Each driven wheel of a ward robot moves up and down on two upright posts, which also hold two steel decks apart. Design the post; 8,000 a year are needed.

- The decks are 3 mm thick, 75 mm apart between inner faces, each with a 7 mm reamed hole on the post's axis.
- An LM10UU ball bushing (bore 10, length 29) runs on it, between 6 and 46 mm above the lower deck.
- A spring with an 11.2 mm bore surrounds it above the bushing.
- It is fixed from outside the decks. On two of the four, a bought pillar with an M5 stud 12 mm long is screwed on through the upper deck.
- Worst load: the robot's 180 N on one wheel, 36 mm outboard of the post line, with 4 N m of motor torque, shared by two posts.
- Indoors, with no maintenance.

The balls of the bushing need a hard, ground track, so I start from hardened shaft, ground to 10 h6 as sold, and turn only the ends.

Each end has a 6.97 mm spigot, 2.5 mm long, for the 7 mm hole. It is shorter than the 3 mm deck, so the screw clamps the deck against the 10 mm shoulder, and the 75 mm between shoulders sets the deck spacing. Both ends are threaded M5, 13 mm deep, to suit the stud.

Two flats, 8 mm across and 9 mm long, hold the post while its lower screw is tightened, before the spring and the upper deck go on. After that the spring hides them, and the lower joint holds the post: tightening at the top turns it the way that tightens it on the lower screw. They start 66 mm up, 20 mm above the bushing's highest point.

Bending: 180 N x 36 mm over two posts gives 3.2 N m, the motor 2 N m at right angles, together 3.8 N m. In the drilled section at the flats that is at most about 50 MPa, which is low for this steel.

CAD program (build123d, mm):

```python
"""Guide post. Hardened shaft, ground h6 as sold, with a spigot at each end and two spanner flats at the top."""

import math
from build123d import *

UP = (0, 0, 1)
DOWN = (0, 0, -1)
REAR = (0, 1, 0)
RIGHT = (1, 0, 0)
SIDES = (1, -1)  # +y first
POST_D = 10
POST_L = 75
POST_SEAT, POST_SPIGOT = 7, 2.5  # both ends stand in holes that are reamed in a jig


def facing(point, way, across=None):
    """A plane at a point with its z along way."""
    return Plane(point, x_dir=across or (REAR if abs(Vector(way).X) > 0.9 else RIGHT), z_dir=way)


def peg(point, way, d, length, draft=0):
    """A round boss or hole; with draft it widens along way."""
    if not draft:
        return Solid.make_cylinder(d / 2, length, facing(point, way))
    return Solid.make_cone(d / 2, d / 2 + length * math.tan(math.radians(draft)), length, facing(point, way))


def rounded(wide, high, r):
    with BuildSketch() as outline:
        if 2 * r >= min(wide, high):
            SlotOverall(max(wide, high), min(wide, high), rotation=0 if wide > high else 90)
        else:
            RectangleRounded(wide, high, r)
    return outline.sketch.face()


def pad(point, way, wide, high, r, length, draft=0):
    """A boss or window with round corners; with draft it widens along way."""
    plane, grow = facing(point, way), length * math.tan(math.radians(draft))
    if not draft:
        return Solid.extrude(plane * rounded(wide, high, r), plane.z_dir * length)
    return Solid.make_loft([(plane * rounded(wide, high, r)).outer_wire(), (plane.offset(length) * rounded(wide + 2 * grow, high + 2 * grow, r + grow)).outer_wire()], ruled=True)


def turned(profile):
    """A body of revolution about z from (diameter, z) points."""
    with BuildPart() as body:
        with BuildSketch(Plane.XZ):
            Polygon(*[(d / 2, z) for d, z in profile], align=None)
        revolve(axis=Axis.Z)
    return body.part


POST_TIP, POST_THREAD, POST_FLATS, POST_FLATS_L = POST_SEAT - 0.03, 13, 8, 9

half = [(0, -POST_SPIGOT), (POST_TIP - 0.6, -POST_SPIGOT), (POST_TIP, 0.3 - POST_SPIGOT), (POST_TIP, 0), (POST_D - 0.6, 0), (POST_D, 0.3)]
with BuildPart() as post:
    add(turned(half + [(d, POST_L - z) for d, z in reversed(half)]))
    add([pad((0, side * (POST_FLATS / 2 + 1), POST_L), DOWN, POST_D, 2, 0.5, POST_FLATS_L) for side in SIDES], mode=Mode.SUBTRACT)
    for z, way in ((-POST_SPIGOT, UP), (POST_L + POST_SPIGOT, DOWN)):
        add([peg((0, 0, z), way, 5, POST_THREAD), peg((0, 0, z), way, 4.2, POST_THREAD + 3)], mode=Mode.SUBTRACT)  # M5

result = post.part
```
